When hair cutting scissors snap shut, something soft has to end the stroke, quietly and always at the same place. That is this part's job, thousands of times a day.

It stands on the end of a steel horn on the thumb's handle. Take the horn's flat end, about 5 mm wide, as z = 0. A plain drilled hole, 2.5 mm across and 4 mm deep, goes down from there on the part's axis. The finger ring, a smooth rounded steel surface, must be met at z = 4.1 when the blades are shut. The part may be up to 8 mm across.

A hard squeeze presses it with 88 N along the axis. It sees water, hair oil and disinfectant. It must go in without glue and stay in when brushed by a towel. We need 3,000 a year.

Quiet stops and a push fit both call for an elastomer. I use TPU, which is tough against wear and can be injection-moulded in one shot with its own fastening.

The nose is a rounded button 4.1 mm high, the distance to the finger ring. It is widest, 6.6 mm, at 1.1 mm above the horn, which gives the mould a natural parting line. Below that it curves in to a flat base 4.4 mm across.

The stem is 2.6 mm thick in the 2.5 mm hole. Two barbs of 2.9 mm grip the wall, yet are low enough to strip from the mould. At 3.5 mm the stem ends 0.5 mm short of the hole's floor, so the base seats first. Its end is tapered to start easily.

At 88 N the mean pressure is 2.6 MPa over the widest section, but about 8.5 MPa on the base ring round the hole (10.3 mm²) before it spreads. Lasting set there is to be tested.

The model, in CadQuery:

```python
"""Bumper."""

import cadquery as cq

BUMPER_D, BUMPER_H, BUMPER_RIM = 6.6, 4.1, 1.1
BUMPER_WAIST = (2.4, 3.1)  # radius and height of a point on the nose's curve, between its widest place and its top
STEM_D = 2.6
STEM_LENGTH = 3.5
STEM_LEAD = 0.3
BARB_D, BARB_LENGTH, BARBS = 2.9, 1, 2

r, stem = BUMPER_D / 2, STEM_D / 2
part = (
    cq.Workplane("XZ")
    .moveTo(0, -STEM_LENGTH)
    .lineTo(stem - STEM_LEAD, -STEM_LENGTH)
    .lineTo(stem, BARB_LENGTH - STEM_LENGTH)
    .lineTo(stem, 0)
    .lineTo(r - BUMPER_RIM, 0)
    .tangentArcPoint((r, BUMPER_RIM), relative=False)
    .spline([BUMPER_WAIST, (0, BUMPER_H)], tangents=[(0, 1), (-1, 0)], includeCurrent=True)
    .close()
    .revolve(360, (0, 0, 0), (0, 1, 0))
)
for k in range(BARBS):  # barbs
    barb = cq.Solid.makeCone(
        stem - STEM_LEAD, BARB_D / 2, BARB_LENGTH, pnt=cq.Vector(0, 0, k * BARB_LENGTH - STEM_LENGTH)
    )
    part = part.union(cq.Workplane(obj=barb))

result = part
```
